Six of these run front to rear in a server cabinet, three a side, and hold the vertical equipment rails. Measured from the middle of the depth, each end meets an upright's flat lip with two M6 threads at ±354, one 30 mm above the other. The rails' plane lies 15 mm further into the cabinet than those lips.

Each beam holds a front and a rear rail by one M6 bolt apiece, with a 6.4 mm square neck. The installer sets each bolt anywhere from 170 to 320 from the middle, working from inside the cabinet. A rail bolt brings down 981 N with the load spread evenly. The room is dry and indoors, and the yearly number is 12,000.

With both rails set fully in, the lever from rail bolt to end bolts is 184 mm, so the beam sees 981 x 184 = 181 N·m. A 60 mm high strip of 2 mm steel would reach 150 MPa. Folding its edges into a channel 15 deep brings that down to 68, in S235. The same 15 mm bridges the gap between lip and rail.

The ends step back to the lips and finish in feet 22 long, with two 6.6 holes. These steps are the most stressed places and need a load test.

The slots are 6.8 high, so the bolts' necks can't turn while the nuts are tightened from inside. The weight bears on the slot's edge, and friction only holds the rail front to rear.

At 12,000 a year a compound die pierces and blanks the beam, and a brake folds it. Having no threads or studs, it is powder coated all over.

The model, in CadQuery:

```python
"""Depth beam. The rails lie on its web; its stepped ends lie on the uprights."""

import cadquery as cq

WIDTH = 600
RAIL_T = 2
UPRIGHT_W = 30
M6_HOLE = 6.6
LIP_X = WIDTH / 2 - UPRIGHT_W
RAIL_X = 255
BEAM_L, BEAM_H, BEAM_FOOT, BEAM_SLOT = 684, 60, 22, (170, 320)
BEAM_BOLT_Y, BEAM_BOLT_PITCH, BOLT_NECK, NECK_HOLE = 354, 30, 6.4, 6.8
BEAM_D = LIP_X - RAIL_X

t = RAIL_T
wall = BEAM_L / 2  # outer face of the end wall

# Channel, with an inside bend radius of one thickness
channel = (
    cq.Workplane("XY")
    .box(BEAM_L - 4 * t, BEAM_H, BEAM_D, centered=(True, True, False))
    .edges("|X and <Z")
    .fillet(2 * t)
    .faces(">Z or <X or >X")
    .shell(-t)
)

# Folded strip with the stepped ends: one half drawn, then mirrored
strip = (
    cq.Workplane("XZ")
    .moveTo(0, 0)
    .lineTo(wall - 2 * t, 0)
    .tangentArcPoint((wall, 2 * t), relative=False)
    .lineTo(wall, BEAM_D - 2 * t)
    .tangentArcPoint((wall + t, BEAM_D - t), relative=False)
    .lineTo(wall + BEAM_FOOT, BEAM_D - t)
    .lineTo(wall + BEAM_FOOT, BEAM_D)
    .lineTo(wall + t, BEAM_D)
    .tangentArcPoint((wall - t, BEAM_D - 2 * t), relative=False)
    .lineTo(wall - t, 2 * t)
    .tangentArcPoint((wall - 2 * t, t), relative=False)
    .lineTo(0, t)
    .close()
    .extrude(BEAM_H / 2 - 2 * t, both=True)
    .mirror("YZ", union=True)
)

# Bolt holes in the feet and slots in the web
holes = (
    cq.Workplane("XY")
    .rarray(2 * BEAM_BOLT_Y, BEAM_BOLT_PITCH, 2, 2)
    .circle(M6_HOLE / 2)
    .extrude(BEAM_D)
)
slots = (
    cq.Workplane("XY")
    .rarray(sum(BEAM_SLOT), 1, 2, 1)
    .rect(BEAM_SLOT[1] - BEAM_SLOT[0] + BOLT_NECK, NECK_HOLE)
    .extrude(BEAM_D)
)

result = channel.union(strip).cut(holes).cut(slots)
```
